- Parks a dolly by pressing on both tyres of a rear corner at once.
- Datum: the axle's centre, midway between the tyres.
- Tyres: 200 mm diameter, each covering 48 to 88 mm from the middle.
- Guide: a slot in the wheel carrier, 54 mm wide, from 67 to 92.2 mm above the axle. It is open to the rear, its floor 52 mm behind the axle.
- Drawn in by a hand knob with an M8 stud, level, 83 mm above the axle, with 2 kN.
- A coil spring, 11.5 mm outside, pushes it back off the tyres around the same stud.
- The corner bears up to 1.6 kN. The tyres should skid on the floor before they turn under the shoe.
- Dry studio floors; 80 a year.

The slot allows only a level slide, while the tyres lie below and ahead. A 45 degree bevel turns the one into the other: 2 kN of pull becomes 2 x √2 = 2.8 kN square to the tyres, well above the 1.6 kN on the floor. At equal friction the floor gives way first.

The shoe is a bar of aluminium 6061-T6, 20 x 25 mm in section, sawn to 160 mm, bevelled by 7 mm and drilled. The 25 mm height leaves 0.2 mm in the slot. The length covers 32 of each tyre's 40 mm. When applied, the bevel bites 0.5 mm into the rubber.

One 9 mm hole, 16 mm above the underside, clears the stud. It is also the weak section. Each tyre pushes back with 1 kN, 64 mm from the middle: 64 N m over (25 - 9) x 20² / 6 mm³ would give 60 MPa, but the bevel cuts that modulus from 1067 to about 850 mm³, which makes it 75 MPa. The tyres' equal upward push, borne by the slot's roof, adds about 40 MPa, and this alloy takes both easily.

The part in CadQuery (millimetres):

```python
"""Parking shoe. Its knob draws the bevel onto both tyres of a corner, with 2 kN: they then skid before they turn.

Origin: middle of the length, level with the underside, in the plane of the front face; Y points to the rear, Z up.
The axle's centre lies 67 mm below it and, with the brake on, 66.7 mm ahead.
"""

import cadquery as cq

CLEARANCE = {3: 3.4, 4: 4.5, 5: 5.5, 6: 6.6, 8: 9, 10: 11}
SHOE_L = 160
SHOE_W = 20
SHOE_H = 25
SHOE_BEVEL = 7
SHOE_Z = 67
SHOE_SCREW_Z = 83

SHOE_SECTION = [(SHOE_BEVEL, 0), (SHOE_W, 0), (SHOE_W, SHOE_H), (0, SHOE_H), (0, SHOE_BEVEL)]

result = (
    cq.Workplane("YZ")
    .polyline(SHOE_SECTION)
    .close()
    .extrude(SHOE_L / 2, both=True)
    .copyWorkplane(cq.Workplane("XZ", origin=(0, 0, SHOE_SCREW_Z - SHOE_Z)))
    .hole(CLEARANCE[8])
)
```
